Three wheels at the head of a lift mast, two for chains and one for cables, each turn on a bearing between two welded lugs. A ring on each side keeps the bearing in the middle.
- The pin is Ø24.98 mm.
- The bearing is 25.4 mm wide. Its inner ring is Ø35.4 mm outside, and the seals beyond that turn with the wheel.
- The lugs are 36 mm apart as drawn, and anywhere from 34 to 38 mm after welding.
- Shim rings of 25 x 35 mm are at hand, in steps down to 0.2 mm, for up to 2 mm on each side.
- The chain's pull goes through the bearing into the pin. This ring only takes side thrust.
- 1,200 a year; grease and dust.

Welding leaves the gap uncertain by 4 mm, so I size the ring for the narrowest case and let the shims do the rest. At 34 mm there are (34 - 25.4) / 2 = 4.3 mm on each side. A ring of 4.2 mm fits with 0.1 to spare and no shim. At 38 mm it needs the full 2 mm of shims, so one ring serves every mast.

The outside is 33 mm. That stays on the bearing's inner ring and clear of the turning seals. The bore of 25.2 mm slides onto the pin by hand. Both ends have 0.3 mm chamfers, so no burr can hold the ring off the bearing.

It is turned from C45 bar, bored and parted off, then zinc plated. Side thrust is small, and the steel needs no hardening.

The model, in CadQuery:

```python
"""Sheave spacer."""

import cadquery as cq

SHEAVE_BEARING = (25, 62, 25.4)
LUG_GAP = 36
PIN_SHIM = (25, 35, 1)  # DIN 988, drawn with 1 on each side of the bearing; 0 to 2 there fit the stack to a welded gap of 34 to 38

SHEAVE_SPACER_L = (LUG_GAP - SHEAVE_BEARING[2]) / 2 - PIN_SHIM[2] - 0.1

result = (
    cq.Workplane("XY")
    .circle(33 / 2)
    .circle((SHEAVE_BEARING[0] + 0.2) / 2)
    .extrude(SHEAVE_SPACER_L)
    .edges("%CIRCLE")
    .chamfer(0.3)
)
```
